In each pod of a quadcopter, a motor lying at right angles to the rotor's shaft has to drive it at 10,000 rpm from about 35,600 rpm, with 2.5 mN·m at the rotor and 3.6 in peaks. From the point where the two axes cross, the motor's nine-tooth pinion (module 0.3, 20 degrees, shift +0.25) lies 3.7 to 6.0 mm out, and its shaft ends at 2.0 mm; the rotor's shaft has a 1.3 mm knurl between two bushes, whose faces are 2.1 mm up and 3.7 mm down, and takes its thrust there in both directions. The pod is greased and leaves a radius of 5.75 mm, and four pods to a craft make 240,000 gears a year.

The speeds ask for 3.56 to 1, so the gear has 32 teeth. They point up at the pinion from below, and the pinion can shift along its axis without spoiling the mesh.

The teeth run from 4.6 to 5.3 mm radius. Inside 4.5 mm the pinion's involute ends, and at 5.3 mm the tips are already down to 0.11 mm wide. Peak torque puts 3.6 / 4.95 = 0.73 N on a tooth. Applied at the tip, that bends the tapered tooth most where it is 0.3 mm thick, at about 12 MPa, which is easy for acetal, and acetal also runs quietly in a little grease.

The hub is 5.65 mm long between bush faces 5.8 mm apart, so it carries thrust both ways with 0.15 mm of float. The upper bush limits how deep the teeth mesh, and the lower one how far they can be pushed out of mesh. The 1.25 mm bore is pressed on the knurl. A web 0.9 mm thick joins hub and teeth.

The part in CadQuery (millimetres):

```python
"""Crown gear. z = 0 is the motor's axis. The hub's ends run on the bushes: the upper one limits how deep the teeth mesh, the lower one how far they can back out; drawn as in flight, between the two."""

from math import acos, cos, pi, radians, tan
import cadquery as cq

THIN = 0.9  # the web
DRAFT = 1.0
MODULE, PINION_TEETH, CROWN_TEETH, PRESSURE, SHIFT, BACKLASH = 0.3, 9, 32, 20, 0.25, 0.16
CROWN_IN, CROWN_OUT, CROWN_TIP, CROWN_ROOT = 4.6, 5.3, -1.22, -1.9
BUSH_TOP = 2.1
BUSH_BOTTOM = -3.7
END_FLOAT = 0.15
GEAR_DROP = 0.05  # the part of the end float by which the teeth can push the crown gear out of mesh
GEAR_SEAT_D = 1.3
PRESS = 0.05


def lean(height, angle=DRAFT):
    return abs(height) * tan(radians(angle))


PINION_BASE = MODULE * PINION_TEETH / 2 * cos(radians(PRESSURE))


def pinion_half_angle(r):
    """Half the angle that a pinion tooth takes up at radius r, in radians."""
    involute = lambda a: tan(a) - a
    at_pitch = (pi / 2 + 2 * SHIFT * tan(radians(PRESSURE))) / PINION_TEETH
    return at_pitch + involute(radians(PRESSURE)) - involute(acos(min(PINION_BASE / r, 1)))


def crown_section(r):
    """A crown tooth cut at radius r: the rack that rolls with the pinion there."""
    rolling = r * PINION_TEETH / CROWN_TEETH
    width = 2 * pi * r / CROWN_TEETH - 2 * rolling * pinion_half_angle(rolling) - BACKLASH
    slope = tan(acos(PINION_BASE / rolling))
    half = lambda z: width / 2 - (z + rolling) * slope
    foot = CROWN_ROOT - 0.05
    points = [(r, -half(foot), foot), (r, half(foot), foot), (r, half(CROWN_TIP), CROWN_TIP), (r, -half(CROWN_TIP), CROWN_TIP)]
    return cq.Wire.makePolygon([cq.Vector(*p) for p in points], close=True)


top, bottom, web, hub = BUSH_TOP - END_FLOAT + GEAR_DROP, BUSH_BOTTOM + GEAR_DROP, CROWN_ROOT - THIN, 1.45
seat, lead = (GEAR_SEAT_D - PRESS) / 2, 0.15

tooth = cq.Solid.makeLoft([crown_section(r) for r in (CROWN_IN, CROWN_OUT)], True)
teeth = cq.Workplane("XY").polarArray(0, 0, 360, CROWN_TEETH).eachpoint(lambda loc: tooth.moved(loc))

gear = (
    cq.Workplane("XZ")
    .polyline([
        (seat, bottom),
        (hub - 0.25, bottom),
        (hub, web),
        (CROWN_OUT + 0.15, web),
        (CROWN_OUT + 0.15, CROWN_ROOT),
        (hub, CROWN_ROOT),
        (hub - lean(top - CROWN_ROOT), top),
        (seat + lead, top),
        (seat, top - lead),
    ])
    .close()
    .revolve(360, (0, 0, 0), (0, 1, 0))
    .union(teeth)
)

result = gear
```
